- **Job:** cover a small toothed belt drive on the end of a picker's axis, which moves among leaves and near hands.
- **Datum:** the ball screw's axis, and the outer face of the flat motor plate. The plate runs from −41 to 94 mm along the line of pulleys, and is 48 mm wide.
- **Pulleys:** 22 mm over their flanges, up to 11 mm above the plate, at 0 and 70 mm. The second moves ±1 mm for tension. The belt's two runs are 19 mm apart inside.
- **Screw heads on the plate:** 4 mm high and 7 mm wide, at ±32 mm on the line, and four on a 46 mm circle round the second pulley, at 45°.
- **Fixing:** M3 threads behind the plate at ±20 mm on the line.
- **Loads:** knocks only. 40 a year.

Forty a year don't pay for a mould, and the shape is a thin box with posts inside, so I print it in PA12 powder.

Its outline follows the plate, 135 × 48 with 5 mm corners, so no edge stands out to catch leaves. The walls are 2 mm and the roof 1.8. Inside it is 11.7 deep, which clears the pulleys by 0.7 mm. The overall height is only 13.5.

One fixing thread lies inside the belt's loop, the other beyond the first pulley. A 10 mm post stands at each, 4 mm clear of that pulley's flanges. The posts reach from plate to roof, so the long M3 screws clamp solid nylon and can't bend the roof down onto the pulleys. The heads are countersunk to leave the outside flat. Taking out two screws bares the whole drive.

The model, in CadQuery:

```python
"""Belt guard."""

import cadquery as cq

CLEAR = {3: 3.4, 4: 4.5, 5: 5.5, 6: 6.6, 8: 9, 10: 11}
SUNK_HEAD = 2.24  # ISO 10642, times the thread
REACH_W, REACH_WALL = 88, 3
REACH_INNER = REACH_W / 2 - REACH_WALL
PULLEY_CENTRES = 70
GUARD_H = 13.5
BELT_GUARD_SCREWS = (-20, 20)

span = (-REACH_INNER, PULLEY_CENTRES + 24)
long, middle = span[1] - span[0], sum(span) / 2
screws = [(x, 0) for x in BELT_GUARD_SCREWS]

cavity = (
    cq.Workplane("XY")
    .center(middle, 0)
    .rect(long - 4, 44)
    .extrude(GUARD_H - 1.8)
    .edges("|Z")
    .fillet(3)
)
posts = cq.Workplane("XY").pushPoints(screws).circle(10 / 2).extrude(GUARD_H)

guard = (
    cq.Workplane("XY")
    .center(middle, 0)
    .rect(long, 48)
    .extrude(GUARD_H)
    .edges("|Z")
    .fillet(5)
    .cut(cavity)
    .union(posts)
    .faces(">Z")
    .workplane(origin=(0, 0, GUARD_H))
    .pushPoints(screws)
    .cskHole(CLEAR[3], SUNK_HEAD * 3, 90)
)

result = guard
```
